This upright header shares coolant among ten servers in a rack manifold.

- It runs between two end fittings, 29 mm outside, butt welded to it 444.1 mm apart.
- Ten threaded bosses are welded in one straight row. Their 16.4 mm spigots pass through the wall, and an 18 mm shoulder stops on the outside. The first is centred 19.6 mm above the lower end, the rest at 44.45 mm pitch.
- Two welded saddles cup a 29 mm outside diameter.
- It carries 10 l/min of water with 25% glycol, up to 65 °C, in a loop that contains copper. The velocity head must stay below 100 Pa.
- Proof pressure is 18 bar.
- Welding is by hand.
- 500 a year.

The outside diameter is given, so the wall, the material and the holes are left to settle. Copper in the loop rules out aluminium, and 316 stainless welds well to the fittings.

A 1.5 mm wall leaves a 26 mm bore. At 10 l/min that means 0.31 m/s and a velocity head of about 50 Pa. At proof pressure the hoop stress is 1.8 x 13 / 1.5 = 16 MPa. The row of holes leaves 28 mm of each 44.45 mm pitch, which raises it to 25 MPa. Strength would allow a thinner wall, but hand welding ten bosses into it would be harder.

The holes are 16.5 mm, so a spigot drops in with 0.1 mm of play and its shoulder finds the tube's crown. They go through one side only. The tube is sawn from stock and lies in V-blocks while all ten holes are milled in one setting, which keeps the row straight.

The model, in OpenSCAD:

```openscad
// Supply tube. Heights count from the manifold's underside, so the tube's lower end is at z = 53.9.

$fn = 96;

TUBE_D = 29;
TUBE_WALL = 1.5;
TUBE_R = TUBE_D / 2;
LOW_JOINT = 38.5;
TOP_JOINT = 507;
PORTS = 10;
PORT_PITCH = 44.45;
PORT_HOLE = 16.5;
SUPPLY_Z = 73.5;
FLANGE_GAP = 0.8;
FERRULE_L = 8.6;
GAUGE_FERRULE_L = 15;

function tube_ends(ferrule) = [
    LOW_JOINT + FLANGE_GAP / 2 + ferrule,
    TOP_JOINT - FLANGE_GAP / 2 - FERRULE_L
];

ferrule = GAUGE_FERRULE_L;
first_port = SUPPLY_Z;

ends = tube_ends(ferrule);
start = ends[0];
end = ends[1];

module ports() {
    for (i = [0 : PORTS - 1])
        translate([0, 0, first_port + i * PORT_PITCH])
            rotate([0, 90, 0])
                cylinder(d = PORT_HOLE, h = TUBE_D);
}

difference() {
    translate([0, 0, start])
        linear_extrude(height = end - start)
            difference() {
                circle(r = TUBE_R);
                circle(r = TUBE_R - TUBE_WALL);
            }
    ports();
}
```
